The tool of a 150 kg manipulator is a box that hangs from a turning flange. This is the box's upper plate. Measure from the flange's axis, in mm.

- Flange above: 200 across, with six M10 threads on a 160 circle, the first at 30° from x. A 10 mm dowel stands at (80, 0).
- A centring ring, 100 outside, 80 inside and 15.5 long, sits in a recess 8 deep in the flange.
- Two upright side plates below, 16 thick and 200 wide, centred at x −112 and 92. Each has M8 threads at y ±58 and ±85.
- An M12 sensor passes through at (−85, −75).
- A cable comes down the centre.
- Worst load: 650 N m of tilt and 2 kN down.
- Low mass matters, as the plate rides at the end of a long ram.

Quantity: 30 a year.

Mass points to 6061: a plate of 220 × 200 × 20 mm weighs about 2.4 kg before it is bored, against 6.9 kg in steel. The outline ends flush with the outer faces of the side plates.

Tilt and weight put about 4.1 kN on one side plate, 43 mm from the nearest flange screws. With two screw holes taken out, the plate bends at roughly 15 MPa, so 20 mm is stiff rather than highly stressed.

A recess of 100 mm, 8 mm deep, takes the lower half of the centring ring. Together with the flange's recess it is 16 mm deep, so the 15.5 mm ring cannot hold the faces apart. The bore continues at 80 mm for the cable.

The plate is sawn from flat bar. Recess and screw holes are cut in one set-up, which keeps the screws true to the centring. The dowel hole is reamed in a jig.

The part in FreeCAD (millimetres):

```python
"""Tool top. The origin is the middle of the underside, z points up to the flange, and the flange's axis lies at x = 10."""

import math
import FreeCAD as App
import Part
from FreeCAD import Vector

SIDES = (-1, 1)
CLEARANCE = {3: 3.4, 4: 4.5, 5: 5.5, 6: 6.6, 8: 9, 10: 11, 12: 13.5, 16: 17.5, 20: 24}
SENSOR_HOLE = 12.5
LEAD_IN = 0.5
FLANGE_PCD = 160
FLANGE_PILOT = 100
FLANGE_RECESS = 8
FLANGE_DOWEL = 10
CENTRING_BORE = 80
HOME_AT = (-85, -75)  # the M12 sensor, from the flange's axis
TOOL_PLATE, TOOL_X, TOOL_SIDE, TOOL_SCREWS_Y = (220, 200, 20), -10, (225, 200, 16), (-85, -58, 58, 85)
TOOL_SIDES = TOOL_PLATE[0] - TOOL_SIDE[2]


def ring(d, count, start=0, x=0):
    return [(x + d / 2 * math.cos(a), d / 2 * math.sin(a)) for a in (math.radians(start + 360 * k / count) for k in range(count))]


def drill(shape, table, depth):
    """Cuts a table of through holes into the shape."""
    holes = [Part.makeCylinder(d / 2, depth, Vector(x, y, 0)) for d, points in table.values() for x, y in points]
    return shape.cut(holes)


TOOL_SIDE_SPOTS = [(s * TOOL_SIDES / 2, y) for s in SIDES for y in TOOL_SCREWS_Y]
TOOL_TOP_HOLES = {"flange": (CLEARANCE[10], ring(FLANGE_PCD, 6, 30, -TOOL_X)),
                  "dowel": (FLANGE_DOWEL, [(FLANGE_PCD / 2 - TOOL_X, 0)]),
                  "sensor": (SENSOR_HOLE, [(HOME_AT[0] - TOOL_X, HOME_AT[1])]),
                  "sides": (CLEARANCE[8], TOOL_SIDE_SPOTS)}

l, w, t = TOOL_PLATE
top = Part.makeBox(l, w, t, Vector(-l / 2, -w / 2, 0))
top = top.cut(Part.makeCylinder(CENTRING_BORE / 2, t, Vector(-TOOL_X, 0, 0)))
top = top.cut(Part.makeCylinder(FLANGE_PILOT / 2, FLANGE_RECESS, Vector(-TOOL_X, 0, t - FLANGE_RECESS)))
rim = [e for e in top.Edges if isinstance(e.Curve, Part.Circle) and abs(e.CenterOfMass.z - t) < 1e-4]
top = top.makeChamfer(LEAD_IN, rim)
top = drill(top, TOOL_TOP_HOLES, t)

result = top
Part.show(result)
```
